The neck and both shoulders of a small greeter robot turn on the same geared joint. This is the wheel on its output shaft. Heights count from the frame's outer face.

- Shaft: 20 mm, with a 4 mm parallel key whose top stands 12 mm from the axis. A shoulder of 24 mm diameter begins at height 15.
- Below, the wheel bears on the inner ring of a 6804 bearing at height 0; it mustn't touch the outer ring.
- It is driven by a steel pinion: module 1, 30 teeth, 20°, toothed from height 5.5 to 12.5, with its axis 36 mm away.
- Two fixed screw heads, 5.5 mm across, stand 21 mm from the axis, 120° either side of mid-travel, at heights 2 to 5. The wheel must carry something that meets them. The joint needs 105° each way and must stop before 128°.
- What meets them must pass two lower screw heads, 5.7 mm across, also 21 mm from the axis but 40° either side of mid-travel, which reach height 1.65. It must also pass the servo's case, which reaches height 5 and comes within 26 mm of the axis.
- Peak torque 3 N m; greased, indoors.
- 1,500 a year.

Centres of 36 mm at module 1 make 72 teeth in all, so this wheel has 42 and gears the servo down by 1.4. Brass C360 turns and hobs easily and runs well against a steel pinion. At 3 N m the tooth force is 3 / 0.021 = 143 N. Over the 7 mm of shared face that is roughly 50 MPa at the root.

The wheel fills the space from bearing to shoulder. A step of 23 mm diameter, 0.5 mm high, touches only the bearing's inner ring. Above it a 35 mm hub passes inside the screw heads, and the teeth start at 5.5, just over them.

A radial hole of 2.98 mm through the hub, at height 3.4, holds a pressed 3 mm pin. The pin meets a screw head at 120° − asin(4.25 / 21) = 108°, between the two limits. It is 14 mm long and pressed in until its end stands 25 mm from the axis, 1 mm short of the servo's case; its underside, at 1.9, passes 0.25 mm over the lower heads. The bore is 20.02 mm with a broached keyway, 0.3 mm clear over the key.

The model, in build123d:

```python
"""Gear wheel. The pin in its hub meets a stop screw 108 degrees each way, so the servo's encoder, which spans 128 each way, never wraps."""

import math
from build123d import *

MODULE = 1
WHEEL_TEETH = 42
BACKLASH = 0.12
GEAR_Z = (5.5, 15)
BEARING = (20, 32, 7)  # 6804
KEY = (4, 12)
STOP_PIN_Z = 3.4
STOP_PIN_SEAT = 2.98


def rounded(corners, by=0, height=0):
    """A closed outline of lines and arcs from corners (u, v, radius), moved inward."""
    spots = [Vector(c[0], c[1], height) for c in corners]
    turn = math.copysign(1, sum(a.cross(b).Z for a, b in zip(spots, spots[1:] + spots[:1])))
    bends = []
    for k, corner in enumerate(corners):
        a, b = (spots[k] - spots[k - 1]).normalized(), (spots[(k + 1) % len(spots)] - spots[k]).normalized()
        angle = math.atan2(a.cross(b).Z, a.dot(b))
        p = spots[k] + Vector(-a.Y - b.Y, a.X + b.X) * (turn * by / (1 + a.dot(b)))
        r = max(corner[2] - by * math.copysign(1, angle * turn), 0.3) if corner[2:] and corner[2] else 0
        run = r * math.tan(abs(angle) / 2)
        bends.append((p - a * run, p + (b - a).normalized() * r * (1 / math.cos(angle / 2) - 1), p + b * run) if r else (p,))
    edges = []
    for bend, following in zip(bends, bends[1:] + bends[:1]):
        edges += [Edge.make_three_point_arc(*bend)] if len(bend) > 1 else []
        edges += [Edge.make_line(bend[-1], following[0])] if (bend[-1] - following[0]).length > 1e-5 else []
    return Wire(edges)


def turned(profile, at=Plane.XY, by=0):
    """A body of revolution about the plane's normal, from corners (r, z, radius)."""
    return at * Solid.revolve(Plane.XZ * Face(rounded(profile, by)), 360, Axis.Z)


def peg(start, way, length, d, draft=0):
    """A round pin or hole that widens from its start by its draft in degrees."""
    at = Plane(start, z_dir=way)
    return Solid.make_cone(d / 2, d / 2 + length * math.tan(math.radians(draft)), length, at) if draft else Solid.make_cylinder(d / 2, length, at)


def block(x, y, z):
    return Solid.make_box(x[1] - x[0], y[1] - y[0], z[1] - z[0], Plane((x[0], y[0], z[0])))


LEAD_IN = 0.5


def gear_outline(teeth):
    """Involute teeth of 20 degrees; one stands on +x."""
    pitch = MODULE * teeth / 2
    base, root, tip = pitch * math.cos(math.radians(20)), pitch - 1.25 * MODULE, pitch + MODULE

    def half(r):
        angle = math.acos(min(base / r, 1))
        return (math.pi * MODULE / 2 - BACKLASH) / (2 * pitch) + math.tan(math.radians(20)) - math.radians(20) - math.tan(angle) + angle

    def spot(r, angle):
        return Vector(r * math.cos(angle), r * math.sin(angle))
    edges = []
    for k in range(teeth):
        middle, following = (2 * math.pi * j / teeth for j in (k, k + 1))
        rising, falling = ([spot(r, middle + side * half(r)) for r in (root, pitch, tip)] for side in (-1, 1))
        edges += [Edge.make_three_point_arc(*rising), Edge.make_line(rising[2], falling[2]), Edge.make_three_point_arc(*falling[::-1]), Edge.make_line(falling[0], spot(root, following - half(root)))]
    return Face(Wire(edges))


GEAR_HUB, GEAR_BORE, GEAR_KEYWAY = ((23, 0.5), 35), BEARING[0] + 0.02, 12.3  # the step that bears on the inner ring, and the hub

((step_d, step), hub), bore = GEAR_HUB, GEAR_BORE / 2
with BuildPart() as piece:
    with BuildSketch(Plane.XY.offset(GEAR_Z[0])):
        add(gear_outline(WHEEL_TEETH), rotation=90)
    extrude(amount=GEAR_Z[1] - GEAR_Z[0])
    add(turned([(0, 0), (step_d / 2, 0), (step_d / 2, step), (hub / 2, step), (hub / 2, GEAR_Z[0]), (0, GEAR_Z[0])]))
    add([turned([(0, 0), (bore, 0), (bore, GEAR_Z[1] - LEAD_IN), (bore + LEAD_IN, GEAR_Z[1]), (0, GEAR_Z[1])]), block((-KEY[0] / 2, KEY[0] / 2), (0, GEAR_KEYWAY), (0, GEAR_Z[1]))], mode=Mode.SUBTRACT)
    add(peg((0, 0, STOP_PIN_Z), (0, -1, 0), hub, STOP_PIN_SEAT), mode=Mode.SUBTRACT)

result = piece.part
```
